- Keeps drapes and infusion lines out of a roller groove where a moving C enters its carrier.
- Datum: the C's centre and mid-plane. The groove is 62.6 mm wide, centred on 1,007 mm radius. Its floor is 108 mm from the mid-plane, and the C's side 134 mm.
- The part sits on the end face of a contact-sensing strip that spans 968 to 1,065 mm radius and 137 to 152 mm from the mid-plane.
- The C passes at up to 25°/s, in both directions.
- Near the ends of travel, end stops and caps that fill the groove must pass without setting off the strip.
- Disinfectant, blood, saline.
- 600 a year, four for each machine.

The part has to block a drape, yet fold aside for an end stop without pressing the sensing strip. That asks for a thin, free tongue of rubber. EPDM sheet, 1.5 mm thick, bends easily and withstands water-based disinfectants.

The tongue is 59.6 mm wide and reaches to 109.5 mm from the mid-plane, so 1.5 mm stays open on both flanks and at the floor. In normal running it touches nothing and doesn't wear. About 25 mm of it stands free inside the groove, enough to fold in either direction and spring back.

Its root is a strip of 97 x 15 mm, the same outline as the sensing strip, to which it is bonded over the full area. The whole part is flat, so it is laser-cut from sheet without a tool.

CAD program (FreeCAD, mm):

```python
"""Groove lip."""

import FreeCAD as App
import Part
from FreeCAD import Vector

ROLLER_R = 1007
MOUTH_EDGE, WIPER_T, WIPER_GAP = (8, 15), 1.5, 1.5  # contact edges where the C enters the carrier, and their lips
C_IN = 963
C_OUT = 1057
C_HALF = 134
MOUTH_R, MOUTH_HALF = C_OUT + 8, C_HALF + 3  # inside the contact edges
RACE_W = 68.4
RACE_T = 3.5
RACE_STOCK = 0.3
RACE_FLANGE = RACE_T - 2 * RACE_STOCK
GROOVE_Y = 104.5


def both(half):
    return -half, half


RACE_Y = GROOVE_Y + RACE_T


def panel(x, y):
    return Part.makePlane(x[1] - x[0], y[1] - y[0], Vector(x[0], y[0], 0))


def groove_edge_plan():
    return panel((C_IN + 5, MOUTH_R), (MOUTH_HALF, MOUTH_HALF + MOUTH_EDGE[1]))


def mouth_strip(thick, *plans):
    slabs = [plan.translated(Vector(0, 0, -thick / 2)).extrude(Vector(0, 0, thick)) for plan in plans]
    return slabs[0].multiFuse(slabs[1:]).removeSplitter()


def make_groove_lip():
    """The lips wipe drapes and lines out of the C. Caps and end stops flick them aside in passing, too lightly to switch the edges."""
    return mouth_strip(WIPER_T, groove_edge_plan(), panel([ROLLER_R + r for r in both(RACE_W / 2 - RACE_FLANGE - WIPER_GAP)], (RACE_Y + WIPER_GAP, MOUTH_HALF)))


result = make_groove_lip()
Part.show(result)
```
